- Carries the magnetic flux and the cage of a two-speed induction motor, with 4 and 12 poles, 3.5 kW at 1,400 rpm (24 N m).
- Stator: bore 115 mm, 160 mm long, 36 slots. The running gap is 0.4 mm a side.
- Shaft seat: 38.09 mm, plain, no key.
- The cage is die-cast through the core in a silicon-aluminium alloy that conducts less than half as well as pure aluminium. Its end rings reach from 44 to 113 mm diameter.
- Up to 200 starts an hour, in a closed, fan-cooled case.
- 3,000 a year.

Alternating flux calls for thin insulated sheet, so the core is a stack of 0.5 mm laminations in M400-50A, stamped and interlocked in the die. The outside is 115 - 2 x 0.4 = 114.2 mm, so the discs can come from what falls out of the stator's bore.

The poor conductor decides the slots. Each is about 23 mm deep, 6.4 mm wide near the rim and 2.4 at its foot, and gives a bar of roughly 98 mm². The taper keeps the teeth between them parallel at about 5.5 mm, so no part of a tooth saturates first. There are 28 slots against the stator's 36; equal numbers could lock the rotor at standstill. A mouth 1.5 mm wide opens each slot to the air gap.

The 38 mm bore is 0.09 mm smaller than the shaft, and this shrink fit carries the torque without a keyway.

The model, in build123d:

```python
"""Rotor core."""

import math
from build123d import *

def polar(r, angle):
    return (r * math.cos(math.radians(angle)), r * math.sin(math.radians(angle)))


def mirrored(side, x=1, y=1):
    """A closed outline from one of its sides; -1 names the coordinate that changes sign."""
    return [*side, *((x * u, y * v) for u, v in reversed(side))]


STATOR_BORE = 115
STACK_L = 160
AIR_GAP = 0.4
ROTOR_BORE = 38
BARS = 28
BAR_TOP, BAR_FOOT, BAR_MOUTH = (53.1, 6.4), (35, 2.4), 1.5  # a bar's round ends: from the axis, across; its slot is open to the air gap


def rod(d, z0, z1, at=((0, 0),), mode=Mode.ADD):
    with Locations(*[(x, y, (z0 + z1) / 2) for x, y in at]):
        Cylinder(d / 2, abs(z1 - z0), mode=mode)


def bore(d, z0, z1, at=((0, 0),)):
    rod(d, z0, z1, at, Mode.SUBTRACT)


def outline(points, r=0, plane=Plane.XY):
    with BuildSketch(plane) as sketch:
        with BuildLine():
            Polyline(*points, close=True)
        make_face()
        if r:
            fillet(sketch.vertices(), r)
    return sketch.sketch


def rotor_slots():
    """Deep bars between parallel teeth: the cage's silicon alloy needs more than twice the section of pure aluminium."""
    (top, wide), (foot, narrow) = BAR_TOP, BAR_FOOT
    flank = math.degrees(math.acos((narrow - wide) / 2 / (top - foot)))
    with BuildSketch() as bar:
        add(outline(mirrored([(x + polar(d / 2, flank)[0], -polar(d / 2, flank)[1]) for x, d in (BAR_FOOT, BAR_TOP)], y=-1)))
        for x, d in (BAR_TOP, BAR_FOOT):
            with Locations((x, 0)):
                Circle(d / 2)
        with Locations((top + wide / 2, 0)):
            Rectangle(wide, BAR_MOUTH)
        Circle(STATOR_BORE / 2 - AIR_GAP, mode=Mode.INTERSECT)
    return [bar.face().rotate(Axis.Z, (k + 0.5) * 360 / BARS) for k in range(BARS)]


with BuildPart() as core:
    rod(STATOR_BORE - 2 * AIR_GAP, 0, STACK_L)
    bore(ROTOR_BORE, 0, STACK_L)
    extrude(rotor_slots(), STACK_L, (0, 0, 1), mode=Mode.SUBTRACT)

result = core.part
```
